The last axis of a robot's wrist is driven from the elbow by a long tube shaft. This part sits on the shaft's end and drives a ring gear.

Distances are from the front face of its ball bearing, towards the wrist:
- Ring gear: 101 teeth, module 1.25, 12 mm wide, from 10 to 22 mm; centre distance 77.5 mm; up to 150 N m on the ring.
- Ball bearing 15 x 32 x 9 from -9 to 0; needle bearing for a 10 mm shaft from 54.5 to 69.5.
- Tube shaft: ends at -33, with a 14 mm hole 32 mm deep and a 5 mm cross pin at -49.
- Two other ring gears, 128.75 mm across the tips, turn on the same axis as the first between 27 and 53 mm.
- It is fitted through a 32.5 mm bore. The ring gear is later pushed into mesh from the front, unseen.
- Greased; 300 a year.

The centre distance fixes the tooth count: 2 x 77.5 / 1.25 - 101 = 23. The tips are then 31.25 mm across and pass the 32.5 mm bore.

On the ring, 150 N m makes 150 / 0.0631 = 2,380 N. With a form factor of 0.33 the root stress is 2,380 / (12 x 1.25 x 0.33) = 480 MPa, so the steel is 16MnCr5, a case-hardening grade. Pinion and shaft are one piece, turned from bar and then hobbed.

The teeth are 13 mm wide, 0.5 mm more than the ring at each end. Their front ends have a 1.5 mm chamfer, so the ring finds its way into mesh. Beyond them the shaft is 18 mm thick and passes the other two gears with 4.1 mm to spare. It ends in a 10 mm journal.

Behind the teeth, an 18 mm shoulder rests against the ball bearing on its 15 mm seat. A 14 mm stub, 30 mm long, enters the tube and is drilled for the pin.

The part in FreeCAD (millimetres):

```python
"""Twist pinion. Z runs along the shaft towards the wrist; the front face of the ball bearing is at z = 827."""

import FreeCAD as App
import Part
from FreeCAD import Vector
import math


def polar(r, angle):
    return r * math.cos(math.radians(angle)), r * math.sin(math.radians(angle))


UPPER_ARM = 1000
WRIST_MODULE = 1.25
WRIST_PINION_TEETH = 23
RECESS_X = 827
PINION_BEARING, NOSE_BEARING, NOSE_BEARING_X = (15, 32, 9), (10, 14, 15), 881.5
PINION_BEARING_X = RECESS_X - PINION_BEARING[2]
SHAFT_X = (226, 794)
STUB_D = 14
CROSS_PIN = 5
CROSS_PIN_X = (237, 778)
WRIST_BACKLASH = 0.05
TOOTH_LEAD = 1.5  # the chamfer on the ends of the ring gears and their pinions that slide into mesh
RING_Z, RING_W = {"R": 120, "B": 134, "T": 151}, 12


def chamfered(profile):
    """A turned section, (diameter, z) or (diameter, z, chamfer) at each corner, as points on the XZ plane."""
    corners, points = [Vector(p[0] / 2, 0, p[1]) for p in profile], []
    for k, (p, here) in enumerate(zip(profile, corners)):
        if len(p) > 2:
            for n in (k - 1, k + 1):
                points.append(here + (corners[n % len(corners)] - here).normalize() * p[2])
        else:
            points.append(here)
    return points


def turned(profile):
    points = chamfered(profile)
    section = Part.Face(Part.makePolygon(points + points[:1]))
    return section.revolve(Vector(0, 0, 0), Vector(0, 0, 1), 360)


def half_tooth(module, count, radius, backlash):
    """Half the angle that a 20 degree involute tooth takes at that radius."""
    pitch, pressure = module * count / 2, math.radians(20)
    here = math.acos(min(pitch * math.cos(pressure) / radius, 1))
    return math.degrees((math.pi * module / 2 - backlash) / 2 / pitch + math.tan(pressure) - pressure - math.tan(here) + here)


def spur(module, count):
    """A spur gear's outline, with a tooth on +X."""
    pitch = module * count / 2
    root, tip = pitch - 1.25 * module, pitch + module
    foot = max(root, pitch * math.cos(math.radians(20)))
    edges = []

    def at(r, side, k):
        return Vector(*polar(r, 360 * k / count + side * half_tooth(module, count, r, WRIST_BACKLASH)), 0)

    def line(a, b):
        edges.append(Part.LineSegment(a, b).toShape())

    for k in range(count):
        middle = (foot + tip) / 2
        if foot > root:
            line(at(root, -1, k), at(foot, -1, k))
        edges.append(Part.Arc(at(foot, -1, k), at(middle, -1, k), at(tip, -1, k)).toShape())
        line(at(tip, -1, k), at(tip, 1, k))
        edges.append(Part.Arc(at(tip, 1, k), at(middle, 1, k), at(foot, 1, k)).toShape())
        if foot > root:
            line(at(foot, 1, k), at(root, 1, k))
        line(at(root, 1, k), at(root, -1, (k + 1) % count))
    return Part.Face(Part.Wire(edges))


def cut_teeth(shape, module, count, z0, z1):
    gaps = Part.makeCylinder(module * (count + 4) / 2, z1 - z0, Vector(0, 0, z0))
    gear = spur(module, count).translated(Vector(0, 0, z0)).extrude(Vector(0, 0, z1 - z0))
    return shape.cut(gaps.cut(gear))


def cross_hole(shape, z):
    return shape.cut(Part.makeCylinder(CROSS_PIN / 2, 40, Vector(0, -20, z), Vector(0, 1, 0)))


def pinion_teeth_x(axis):
    return UPPER_ARM - RING_Z[axis] - RING_W - 0.5, UPPER_ARM - RING_Z[axis] + 0.5


def wrist_pinion_section(axis):
    (x0, x1), tip, d = pinion_teeth_x(axis), WRIST_MODULE * (WRIST_PINION_TEETH + 2), PINION_BEARING[0] + 0.012
    nose, end = NOSE_BEARING_X - 0.5, NOSE_BEARING_X + NOSE_BEARING[2] - 0.5
    return [(0, SHAFT_X[1] - 30), (STUB_D - 0.02, SHAFT_X[1] - 30, 1), (STUB_D - 0.02, SHAFT_X[1]), (14.8, SHAFT_X[1] + 1), (14.8, PINION_BEARING_X - 1), (d, PINION_BEARING_X), (d, RECESS_X), (18, RECESS_X),
            (18, x0), (tip, x0), (tip, x1, TOOTH_LEAD), (18, x1), (18, nose), (NOSE_BEARING[0], nose), (NOSE_BEARING[0], end, 1), (0, end)]


axis = "T"

pinion = turned(wrist_pinion_section(axis))
pinion = cut_teeth(pinion, WRIST_MODULE, WRIST_PINION_TEETH, *pinion_teeth_x(axis))
pinion = cross_hole(pinion, CROSS_PIN_X[1])

result = pinion
Part.show(result)
```
